Between a motor's rear face and its encoder lid there is a gap of 1 mm, set by metal collars. Something must keep dust out of it.

- Both faces follow a cross, with painted cast surfaces. The lid's is 86 mm over lands 59 mm wide. The motor's is drawn in to 85.2 mm by the casting's draft, and its edge is rounded by 0.6 mm.
- Inside the gap stands a round ring, 78 mm across. On one side a cable notch, 24.8 mm wide, breaks the ring and the motor's face. The cable hood's plastic apron closes it, flush with the face. The hood's seat on that side is milled flat, 42.3 mm from the axis.
- The four collars are 6 mm across, at (24.4, 38.5) from the axis and every 90 degrees. They must meet the lid bare.
- The lid presses with a wall 3.8 mm wide, and with bosses 9 mm across round the collars.
- It should not show outside the body, and must go on by hand without glue.
- Indoors, IP20, opened now and then for repair. 20,000 a year.

Cast, painted faces are uneven, and four screws spread little force between them. Closed-cell foam follows such faces under light pressure. A sheet 1.5 mm thick is squeezed by a third in the 1 mm gap, and a steel-rule die cuts it in one stroke.

The outline is the lid's cross drawn in to 85.2 mm, so its edge stays 0.4 mm inside the lid's rim. It is level with the motor's side, and 0.3 mm past it at the hood's seat, but nowhere stands out beyond the lid. The 78.8 mm bore slips over the 78 mm ring with 0.4 mm all round, and the notches round the collars, with 0.1 mm of play, centre the gasket without glue.

At the collars it is notched from outside, at a radius of 3.1 mm, instead of having holes. The foam thus passes inside the screws, and no thin strip is left beyond them to tear. Between notch and bore it is never less than 3 mm wide. The lid's boss presses only 1.4 mm of that, the narrowest place of the seal, which is enough for IP20.

The model, in OpenSCAD:

```openscad
// Cover gasket. It seals inside the four screws, and is notched round their collars.

$fn = 96;

FRAME = 86;
LAND = 59;
LAND_R = 3.5;
RELIEF_R = 5;
TIE_AT = [24.4, 38.5];  // one collar; the others follow every 90 degrees
COVER_STEP_R = 6.4;
GASKET_FRAME = 85.2;
GASKET_T = 1.5;  // closed-cell foam, squeezed by a third
GASKET_BORE = 78.8;
STOP_D = 6;  // collars on which the cover screws clamp, metal to metal
STOP_PLAY = 0.1;
eps = 0.01;

// The cross-shaped section, with corners relieved for the mounting bolts. A smaller frame gives its parallel curve.
module body_section(frame = FRAME) {
    inset = (FRAME - frame) / 2;
    relief_r = RELIEF_R + inset;
    land_r = max(LAND_R - inset, 2);
    offset(r = land_r) offset(delta = -land_r)
        offset(r = -relief_r) offset(delta = relief_r) {
            square([frame, LAND - 2 * inset], center = true);
            square([LAND - 2 * inset, frame], center = true);
        }
}

// The notch round one collar, open to the outside. Its inner corner is rounded about the collar's middle, at a radius of COVER_STEP_R + grow.
module corner_step(grow) {
    translate(TIE_AT)
        offset(r = COVER_STEP_R + grow)
            square(2 * COVER_STEP_R);
}

difference() {
    linear_extrude(GASKET_T)
        difference() {
            body_section(GASKET_FRAME);
            for (a = [0 : 90 : 270])
                rotate(a) corner_step(STOP_D / 2 + STOP_PLAY - COVER_STEP_R);
        }
    translate([0, 0, -eps])
        cylinder(d = GASKET_BORE, h = GASKET_T + 2 * eps, $fn = 360);
}
```
